Shop staff pull a robot's mop roller and its dirty-water trough out sideways as one drawer; this is the drawer's front. The datum is the roller's axis on the outer face of a magnetic steel end plate.
- The plate has a 42 mm hole on the axis, joined to a slot for the trough, and solid steel 25.5 mm ahead and 44.5 mm behind, 3 mm below the axis.
- Hole and slot are open below, where the plate ends 9.5 mm under the axis; the floor is 20 mm under the axis.
- The roller's 608 bearing begins 6 mm inside and turns on an 8 x 20 mm steel pin.
- The trough, 12.5 mm wide and high with 1.5 mm walls, ends open at the plate, centred 32 mm behind, top 5 mm up.
- A 130 mm tyre turns 21 to 49 mm outside, its axle 80 mm ahead and 45 mm up.
- The robot's skin is round: 59.5 mm outside beside the axis, 49.5 mm at 19 mm behind it.

It carries a few newtons, always wet. 1,000 a year.

The pin's seat must stay tight in water, so I use glass-filled PBT, which doesn't swell as nylon does. One moulding combines five jobs.

A 3 mm front wall closes the hole, and a ring 41.4 mm across centres it in the plate. A boss holds the pin in a reamed seat of 7.93 mm, 13 mm deep. Its nose ends 6 mm inside, against the bearing's inner ring, and leaves 7 mm of pin, the bearing's width. The drill's point would let a pin driven home sink 0.7 mm too deep, so it is pressed in only until 7 mm stands out. A 4 mm hole behind lets a worn pin be driven out.

A hollow plug reaches 7 mm into the trough and is bonded there, so the two come out together. Two 8 x 3 mm magnets sit where the plate is solid. They hold the drawer without a latch, and a hand pulls it off.

The grip is a tongue 30 mm wide that ends 49 mm outside, within the skin by 0.7 mm at its rear corner, with a 20 mm finger hole. It lies behind the tyre. Finger hole and pin seat are machined afterwards.

The model, in build123d:

```python
"""Idle cap. The front of the mop's drawer: it carries the roller's axle, closes the trough, and clings to the steel end plate by two magnets.

x runs to the robot's rear, y up from the floor, and z into the robot from the plate's outer face; the roller's axis is at x = 80, y = 20.
"""

import math
from build123d import *

WALL = 3
BOND = 0.05
DRAFT = 1
SLIGHT_DRAFT = 0.6
ROOT_R = 0.8
SHEET_T = 3
ROLLER_Y = 80
ROLLER_D = 40
ROLLER_L = 218
ROLLER_Z = ROLLER_D / 2
HOOD_X = 112
HOOD_R = 21
HOOD_LOW = 10.5
PLATE_X = HOOD_X + SHEET_T
TROUGH_Y = 112
TROUGH_W = 12.5
TROUGH_H = 12.5
TROUGH_WALL = 1.5
SCRAPER_Z = 25
CAP_MAGNETS, GRIP_L, GRIP_W, GRIP_Z, GRIP_HOLE = [(54.5, 17), (124.5, 17)], 46, 30, 15.5, 20
CUT = Mode.SUBTRACT
ASIDE = Mode.PRIVATE
MIDDLE = ((0, 0),)


def slope(angle):
    return math.tan(math.radians(angle))


def level(z):
    return Plane.XY.offset(z)


def facing(y):
    """The plane at height y that looks down: x to the rear, z into the robot."""
    return Plane.XZ.offset(-y)


def rect(plane, w, h, r=0, at=MIDDLE, turn=0):
    with BuildSketch(plane) as sketch:
        with Locations(*at):
            RectangleRounded(w, h, r, rotation=turn) if r else Rectangle(w, h, rotation=turn)
    return sketch.sketch


def disc(plane, d, at=MIDDLE, bore=0):
    with BuildSketch(plane) as sketch:
        with Locations(*at):
            Circle(d / 2)
            if bore:
                Circle(bore / 2, mode=CUT)
    return sketch.sketch


def outline(plane, points, r=0):
    area = sum(x0 * y1 - x1 * y0 for (x0, y0), (x1, y1) in zip(points, [*points[1:], points[0]]))
    with BuildSketch(plane) as sketch:
        Polygon(*(points if area > 0 else points[::-1]), align=None)
        if r:
            fillet(sketch.vertices(), r)
    return sketch.sketch


def profile(*points):
    """Half a section (radius, z), to revolve about z."""
    return outline(Plane.XZ, points)


def both_sides(points):
    """A closed outline from its half at positive x."""
    return [*points, *[(-x, y) for x, y in reversed(points)]]


def boss(d, z0, z1, at=MIDDLE, mode=Mode.ADD, draft=DRAFT):
    """Round bosses or cored holes, d across at z0 and narrowing toward z1."""
    with Locations(*[Location((x, y, z0), (0 if z1 > z0 else 180, 0, 0)) for x, y in at]):
        return Cone(d / 2, d / 2 - abs(z1 - z0) * slope(draft), abs(z1 - z0), align=(Align.CENTER, Align.CENTER, Align.MIN), mode=mode)


def holes(plane, d, at, depth):
    extrude(disc(plane, d, at), amount=depth, mode=CUT)


ROLLER_AXIS = (ROLLER_Y, ROLLER_Z)
TROUGH_LOW = SCRAPER_Z - TROUGH_H
IDLE_BOSS, DOWEL_SEAT, DOWEL_END = 13, 7.93, -7  # tight on the 8 mm dowel
IDLE_NOSE = PLATE_X - ROLLER_L / 2  # the boss ends on the bearing's inner ring
GRIP_Y, GRIP_HOLE_Z = ROLLER_Y + 4, 14 - GRIP_L - WALL


def trough_section(plane, inset, top=SCRAPER_Z, r=0):
    low = TROUGH_LOW + inset
    return outline(plane, [(TROUGH_Y + x, z) for x, z in both_sides([(TROUGH_W / 2 - inset - (SCRAPER_Z - z) * slope(DRAFT), z) for z in (low, top)])], r)


machined = True

rim, nose, tail = HOOD_R - 0.3, CAP_MAGNETS[0][0] - 6.5, CAP_MAGNETS[1][0] + 6.5
with BuildPart() as cap:
    extrude(disc(level(0), 2 * rim, [ROLLER_AXIS]), amount=-WALL)
    extrude(disc(level(0), 2 * rim, [ROLLER_AXIS], 2 * rim - 4), amount=SHEET_T)  # it centres in the plate
    extrude(rect(level(-WALL), 100, 2 * HOOD_LOW, at=[(ROLLER_Y, 0)]), amount=2 * WALL, mode=CUT)
    extrude(outline(level(0), [(nose, HOOD_LOW), (tail, HOOD_LOW), (tail, SCRAPER_Z), (nose + 5.5, SCRAPER_Z), (nose, SCRAPER_Z - 5.5)], 2), amount=-WALL)  # its nose clears the tyre
    extrude(trough_section(level(0), TROUGH_WALL + BOND, r=ROOT_R), amount=7, taper=SLIGHT_DRAFT)
    extrude(trough_section(level(0), TROUGH_WALL + 1.7, SCRAPER_Z + 1), amount=7, taper=-SLIGHT_DRAFT, mode=CUT)
    extrude(disc(level(-WALL), 11, CAP_MAGNETS), amount=-1.5)
    holes(level(0), 8.1, CAP_MAGNETS, -3)
    extrude(rect(level(-WALL), GRIP_W, 3.6, 1, [(GRIP_Y, GRIP_Z)]), amount=-GRIP_L, taper=SLIGHT_DRAFT)
    boss(IDLE_BOSS, 0, IDLE_NOSE, [ROLLER_AXIS], draft=5)
    boss(IDLE_BOSS - 1, -WALL, DOWEL_END - WALL, [ROLLER_AXIS])
    boss(7.6, IDLE_NOSE, DOWEL_END, [ROLLER_AXIS], CUT)
    holes(level(DOWEL_END), 4, [ROLLER_AXIS], -WALL)  # a worn dowel is driven out through it
    if machined:
        holes(level(IDLE_NOSE), DOWEL_SEAT, [ROLLER_AXIS], DOWEL_END - IDLE_NOSE)
        with Locations((*ROLLER_AXIS, DOWEL_END)):  # the drill's point
            add(revolve(profile((0, 0), (3.9, 0), (3.9, -0.6), (0, -2)), Axis.Z, mode=ASIDE), mode=CUT)
        holes(facing(GRIP_Z + 2), GRIP_HOLE, [(GRIP_Y, GRIP_HOLE_Z)], 4)  # for a finger

result = cap.part
```
